Fitters squeeze these pliers with up to 600 N, centred 95 mm behind the pivot, and want a soft surface at least 95 mm long on each steel handle that neither slides nor turns under a gloved, oily hand. With x pointing from the pivot to the nose and y = 0 on the closing line, the handle leaves the head at x = -15 mm as a neck 10 mm thick between y = -2.6 and -13.25, slims to a rounded 8.1 x 9.3 mm at x = -23, and bends through y = -17.4 at x = -60 and -20.7 at x = -88 to its tip at x = -122.7, y = -17.5. An identical cover on the other handle may come up to y = 0 from the far side when the tool is shut, the pouch allows 15 mm of thickness, and 100,000 covers are needed a year.

The handle only gets thicker from tip to neck, so a soft sleeve pushed on from the tip could fit snugly. But it would hold by its stretch alone, and oil that crept under it would let it slide or turn. I mould soft PVC straight onto the primed handle instead. The bond stops it turning, and the bend helps to keep it from sliding off.

At the parting plane the wall is 1.35 to 1.5 mm between x = -30 and -110, where the hand presses. That gives an outside of about 10.5 x 12 mm with large corner radii. At the mouth the cover widens to 13 mm to wrap the square neck, and still leaves 2.8 mm to its twin when shut. The wall thins to between 0.75 and 0.9 mm at the mouth's edge, but a mould sets it there, where a dipped coat would thin out unchecked.

The far end closes in a dome 1.8 mm beyond the steel. Overall length is 109 mm. The mould parts in the handle's middle plane, with 1° of draft on each side.

CAD program (CadQuery, mm):

```python
"""Grip."""

import math
import cadquery as cq

THICK, HEAD_Y = 10, 13.25  # the tool's head: thickness, and half the width
NECK_X = -15
NECK_Y = 2.6
WAIST_X = -20  # where the neck's flats have run out
FORGE_DRAFT = 6
CORE = [
    (-14, -7.9, 13.4, 11.6, 1), (-16, -8, 13.2, 11.6, 1.2), (-18, -8.3, 10.4, 10.4, 2.2), (-20, -8.7, 8.6, 9.6, 3),
    (-23, -9.3, 8.1, 9.3, 3.2), (-30, -10.8, 7.8, 9.3, 3.2), (-45, -14.2, 7.8, 9.3, 3.2), (-60, -17.4, 7.8, 9.3, 3.2),
    (-75, -19.9, 7.6, 9.2, 3.2), (-88, -20.7, 7.4, 9.1, 3.2), (-100, -20.1, 7.2, 8.8, 3.1), (-110, -19, 7, 8.6, 3),
    (-117, -18.1, 6.8, 8.4, 2.9), (-120, -17.8, 5.8, 7, 2.4), (-122, -17.6, 3.6, 4.4, 1.5), (-122.7, -17.5, 1.4, 1.7, 0.6)]
GRIP_DRAFT = 1  # moulded on instead of dipped
GRIP = [  # the mould sets the wall at the mouth, 0.75 to 0.9 at its edge, where a dipped coat thins out unchecked
    (-15.5, -7.9, 12.4, 11.8, 1), (-16.3, -7.9, 13, 12.3, 1.4), (-18, -8.2, 12.8, 12.4, 2.4), (-20, -8.7, 11.4, 12.2, 3.8),
    (-23, -9.3, 10.7, 12, 4.6), (-30, -10.8, 10.5, 12, 4.7), (-45, -14.2, 10.5, 12, 4.7), (-60, -17.4, 10.5, 12, 4.7),
    (-75, -19.9, 10.4, 12, 4.7), (-88, -20.7, 10.3, 12, 4.7), (-100, -20.1, 10.2, 11.8, 4.6), (-110, -19, 10, 11.6, 4.5),
    (-117, -18.1, 9.8, 11.4, 4.4), (-121, -17.7, 8, 9.4, 3.6), (-123.5, -17.5, 4.8, 5.6, 2.1), (-124.5, -17.4, 1.8, 2, 0.8)]
FACE_Z = THICK / 2
PIVOT_Z = max(width / 2 - y for _, y, width, _, _ in GRIP)


def lofted(rows, draft):
    """A smooth bar through rounded sections that lean in from the parting at Z = 0."""
    sections = []
    for x, y, width, thick, corner in rows:
        half, top = width / 2, thick / 2
        lean = half - top * math.tan(math.radians(draft))
        section = cq.Wire.makePolygon(
            [cq.Vector(x, y + dy, z) for dy, z in [
                (half, 0), (lean, top), (-lean, top), (-half, 0), (-lean, -top), (lean, -top)]],
            close=True,
        )
        corners = [v for v in section.Vertices() if abs(v.Center().z) > thick / 4]
        sections.append(section.fillet2D(corner, corners))
    return cq.Workplane(obj=cq.Solid.makeLoft(sections))


def handle():
    """The forged handle, with the flats of the neck running out in it."""
    end, wide = GRIP[-1][0], -PIVOT_Z
    flats = (
        cq.Workplane("XY")
        .polyline([(NECK_X, -NECK_Y), (end, -NECK_Y), (end, wide), (WAIST_X, wide), (WAIST_X, -HEAD_Y), (NECK_X, -HEAD_Y)])
        .close()
        .extrude(FACE_Z, both=True)
    )
    return lofted(CORE, FORGE_DRAFT).intersect(flats)


result = lofted(GRIP, GRIP_DRAFT).cut(handle())
```
